Something has to stop a 120 mm hinge pin from creeping out of its fork. The pin has a head at one end; at the other it finishes flush with the outer face of the fork's 25 mm cheek, which is bored 120 mm, and has an M16 thread 30 mm deep on its axis. The pin itself is kept from turning elsewhere. Nothing pushes it endways but friction as the boom and mast move, 10 kN at the very most. The part sits outside in rain and mud, comes off whenever the joint is serviced, and 40 are needed a year.

A washer-like disc under one bolt is enough. It has to reach past the bore to catch the cheek, so I make it 140 mm across, which gives a 10 mm land all round. Since the pin can't turn, the disc needs no key and no second bolt, and being round it fits in any position.

It is 10 mm thick. An M16 x 35 bolt then has 25 mm in the pin's thread and doesn't reach the bottom. The single hole is 17.5 mm.

Laser-cutting from S355 plate gives the finished shape with no machining; the disc comes out of the same sheets as the structure. I have it zinc plated, because paint would be scraped off by the spanner the first time the joint is opened.

The part in FreeCAD (millimetres):

```python
"""Cap 120."""

import FreeCAD as App
import Part
from FreeCAD import Vector

CLEAR = {6: 6.6, 8: 9, 10: 11, 12: 13.5, 16: 17.5, 20: 22, 24: 26}  # ISO 273 medium
CAP = 10
MAIN_PIN = 120

d = MAIN_PIN

cap = Part.makeCylinder((d + 20) / 2, CAP)
hole = Part.makeCylinder(CLEAR[16] / 2, CAP + 2, Vector(0, 0, -1))

result = cap.cut(hole)
Part.show(result)
```
